This turning floor of a cassette elevator, 200 a year, hangs from a hub on the spindle and carries the lift column, its motor, a control board and a lock. From the spindle's axis (x right, y rear) it meets the hub's 56 mm foot, with a 27.96 mm pilot and four M8 screws on a 43 mm circle; a lift screw at x -82, y 45, whose 19 mm bearing stands on the floor; two guide rods at x -99.5 and -64.5, y 58; a NEMA 17 motor at x -82, y 93.6, moved along y to tension its belt; a board 1.6 mm thick, put in from the front at x -77.6, y -72 to 6; and a solenoid at x -4, y 150, whose M12 nose is 9 mm long and takes a 15 mm round nut. An 88 mm belt cover closes on the underside round x -82, y 70, and a push and the weights bring 60 N·m to the hub.

The floor is one flat plate, so that column, motor and lock keep their places relative to the spindle. I mill it from 9.5 mm aluminium 6061-T6, 216 x 229 mm. Cutting the left rear corner brings the plate's sweep from 241 to 207 mm radius.

- **Strength:** if only a strip as wide as the hub's foot worked, less one M8 hole, 60 N·m would give 60,000 / (48 x 9.5² / 6) = 83 MPa.
- **Lift screw:** a 16 mm hole leaves a 1.5 mm ledge under the bearing's outer ring.
- **Motor:** its pilot hole and screw holes are slots with 2 mm of travel. The screw heads are sunk 3.5 mm, since two of them lie under the cover's rim.
- **Lock:** a 9 mm nose would not pass a 9.5 mm plate. A recess from below, 15 mm wide and 7 mm deep, leaves a 2.5 mm web and 6.5 mm of thread for the nut.
- **Board:** its 8 mm slot runs out through the front edge, so the board slides in.

CAD program (build123d, mm):

```python
"""Swing plate."""

import math
from build123d import *

UP = (0, 0, 1)
DOWN = (0, 0, -1)
REAR = (0, 1, 0)
SIDES = (-1, 1)
UNDER_FACE = (Align.CENTER, Align.CENTER, Align.MAX)


def polar(radius, angle):
    return radius * math.cos(math.radians(angle)), radius * math.sin(math.radians(angle))


def bolt_circle(diameter, count, start=0):
    return [polar(diameter / 2, start + 360 * k / count) for k in range(count)]


def both_sides(*points):
    return [(side * x, *rest) for side in SIDES for x, *rest in points]


def belt_centres(pitch, teeth, large, small):
    """Distance between the axes of two toothed pulleys under an endless belt."""
    straight, step = pitch * (teeth - (large + small) / 2), pitch * (large - small) / (2 * math.pi)
    centres = straight / 2
    for _ in range(40):
        lean = math.asin(step / centres)
        centres = (straight / 2 - step * lean) / math.cos(lean)
    return centres


PLATE = 9.5
BAR = 12.7
PITCH = {2.5: 0.45, 3: 0.5, 4: 0.7, 5: 0.8, 6: 1, 8: 1.25, 12: 1.75}
CLEAR = {2.5: 2.9, 3: 3.4, 4: 4.5, 5: 5.5, 6: 6.6, 8: 9}
CAP_HEAD = {2.5: 4.5, 3: 5.5, 4: 7, 5: 8.5, 6: 10, 8: 13}
TOOTHED_WASHER = {3: (3.2, 6, 0.4), 4: (4.3, 8, 0.5), 5: (5.3, 10, 0.6)}  # DIN 6798 A
COUNTERBORE = {d: head + 1 for d, head in CAP_HEAD.items()}
TOOTHED_SEAT = {d: washer[1] + 1 for d, washer in TOOTHED_WASHER.items()}
VANE_W = 8
SIDE_FORK_HOLES = 19
SWING_LEFT, SWING_RIGHT, SWING_FRONT, SWING_REAR = -167, 49, -55, 174
SWING_OUTLINE = [(SWING_LEFT, SWING_FRONT), (SWING_RIGHT, SWING_FRONT), (SWING_RIGHT, 135), (20, SWING_REAR), (-85, SWING_REAR), (SWING_LEFT, 122)]
SPARE_HOLES = [(-161, 32), (-149, -39)]
HUB_PILOT_D = 28
HUB_SCREWS = bolt_circle(43, 4)
LOCK_X = -4
LOCK_Y = 150
LOCK_GUIDE_D = 15
LOCK_GUIDE_SINK = 7
SOLENOID_HOLE = 12.5
LOCK_FLAG_REACH = 19
LOCK_FLAG_SLOT = (LOCK_X, LOCK_Y - LOCK_FLAG_REACH)
LOCK_SENSOR = (LOCK_X - 11.5, LOCK_FLAG_SLOT[1])
LOCK_SENSOR_SCREWS = [(LOCK_SENSOR[0], LOCK_SENSOR[1] + side * SIDE_FORK_HOLES / 2) for side in SIDES]
COLUMN_X = -82
SCREW_Y = 45
GUIDE_X = 17.5
GUIDE_Y = 58
GUIDES = both_sides((GUIDE_X, GUIDE_Y))
FOOT_SCREWS = both_sides((21, 30))
FOOT_BORE = 16
SPINE_Y = 121.25
SPINE_SCREWS = both_sides((11, SPINE_Y))
GT2 = {"pitch": 2, "width": 6, "back": 0.38, "land": 0.25, "groove": 1.3, "depth": 0.78, "corner": 0.15, "tooth": [(0.3, 0.68), (0.63, 0)]}
LIFT_TEETH = (79, 40, 20)  # belt, screw pulley, motor pulley
LIFT_MOTOR_Y = SCREW_Y + belt_centres(GT2["pitch"], *LIFT_TEETH)
NEMA17_HOLES = 31
NEMA17_PILOT = 22
LIFT_MOTOR_SCREWS, LIFT_MOTOR_SINK = both_sides(*[(NEMA17_HOLES / 2, LIFT_MOTOR_Y + side * NEMA17_HOLES / 2) for side in SIDES]), 3.5
COVER_Y = 70
COVER_SCREW_X = 36
UPRIGHT_X = -26.75
UPRIGHT_Y = -32.5
UPRIGHT_SCREWS, UPRIGHT_SINK = [(UPRIGHT_X, UPRIGHT_Y + side * 14) for side in SIDES], 3.5
STANDOFF_L = 24
BOARD_X = UPRIGHT_X + BAR / 2 + STANDOFF_L
BOARD_Y = -72
BOARD_W = 78
BOARD_T = 1.6
BOARD_SLOT = (COLUMN_X + BOARD_X + BOARD_T / 2, BOARD_Y + BOARD_W / 2)
LEFT_CLIPS, RIGHT_CLIPS = [(-160, y) for y in (-43, 103)], [(43, y) for y in (100, 29, -43)]
SADDLES = [(x, SWING_REAR) for x in (-73, -32, 9)]


def seat(at, way):
    """A place on a face: z points out of the face."""
    return Location(Plane(origin=at, z_dir=way))


def level(points, z):
    return [(x, y, z) for x, y in points]


def in_column(points):
    """Points of the column, in the spindle's frame."""
    return [(x + COLUMN_X, *rest) for x, *rest in points]


def holes(points, way, d, depth):
    with Locations(*[seat(at, way) for at in points]):
        Cylinder(d / 2, depth, align=UNDER_FACE, mode=Mode.SUBTRACT)


def drilled(points, way, d, depth):
    """Blind holes that end in the drill's point."""
    holes(points, way, d, depth)
    with Locations(*[seat(at, way) * Pos(0, 0, -depth) for at in points]):
        Cone(0, d / 2, 0.3 * d, align=UNDER_FACE, mode=Mode.SUBTRACT)


def tapped(points, way, d, depth, further=3):
    """Blind threads; the tap drill goes some pitches further."""
    drilled(points, way, d - PITCH[d], depth + further * PITCH[d])
    holes(points, way, d, depth)


def countersunk(points, way, d, depth):
    """Clearance holes for ISO 10642 heads."""
    holes(points, way, CLEAR[d], depth)
    with Locations(*[seat(at, way) for at in points]):
        Cone(d / 2, 1.12 * d, 0.62 * d, align=UNDER_FACE, mode=Mode.SUBTRACT)


with BuildPart() as plate:
    with BuildSketch() as outline:
        Polygon(*SWING_OUTLINE, align=None)
        fillet(outline.vertices(), 3)
        with Locations(BOARD_SLOT):  # the board passes through
            SlotOverall(BOARD_W + 6, 8, rotation=90, mode=Mode.SUBTRACT)
        with Locations((COLUMN_X, LIFT_MOTOR_Y)):  # NEMA 17 face, slotted for the belt's tension
            SlotCenterToCenter(2, NEMA17_PILOT + 0.2, rotation=90, mode=Mode.SUBTRACT)
        with Locations(*in_column(LIFT_MOTOR_SCREWS)):
            SlotCenterToCenter(2, CLEAR[3], rotation=90, mode=Mode.SUBTRACT)
    extrude(amount=PLATE)
    with BuildSketch():
        with Locations(*in_column(LIFT_MOTOR_SCREWS)):
            SlotCenterToCenter(2, COUNTERBORE[3], rotation=90)
    extrude(amount=LIFT_MOTOR_SINK, mode=Mode.SUBTRACT)
    holes([(0, 0, PLATE)], UP, HUB_PILOT_D, PLATE)
    holes([(COLUMN_X, SCREW_Y, PLATE)], UP, FOOT_BORE, PLATE)
    holes([(LOCK_X, LOCK_Y, PLATE)], UP, SOLENOID_HOLE, PLATE)
    holes([(LOCK_X, LOCK_Y, 0)], DOWN, LOCK_GUIDE_D, LOCK_GUIDE_SINK)
    with BuildSketch():  # guides the lock's flag
        with Locations(LOCK_FLAG_SLOT):
            SlotOverall(VANE_W + 4, 3.4)
    extrude(amount=PLATE, mode=Mode.SUBTRACT)
    holes(level(HUB_SCREWS, PLATE), UP, 8, PLATE)
    holes(level(LEFT_CLIPS + RIGHT_CLIPS + SPARE_HOLES + in_column(FOOT_SCREWS + both_sides((COVER_SCREW_X, COVER_Y))), PLATE), UP, 4, PLATE)
    holes(level(LOCK_SENSOR_SCREWS, PLATE), UP, 3, PLATE)
    countersunk(level(in_column(GUIDES + SPINE_SCREWS), 0), DOWN, 5, PLATE)
    for d, depth in ((CLEAR[5], PLATE), (TOOTHED_SEAT[5], UPRIGHT_SINK)):
        holes(level(in_column(UPRIGHT_SCREWS), 0), DOWN, d, depth)
    tapped(level(SADDLES, PLATE / 2), REAR, 3, 8)

result = plate.part
```
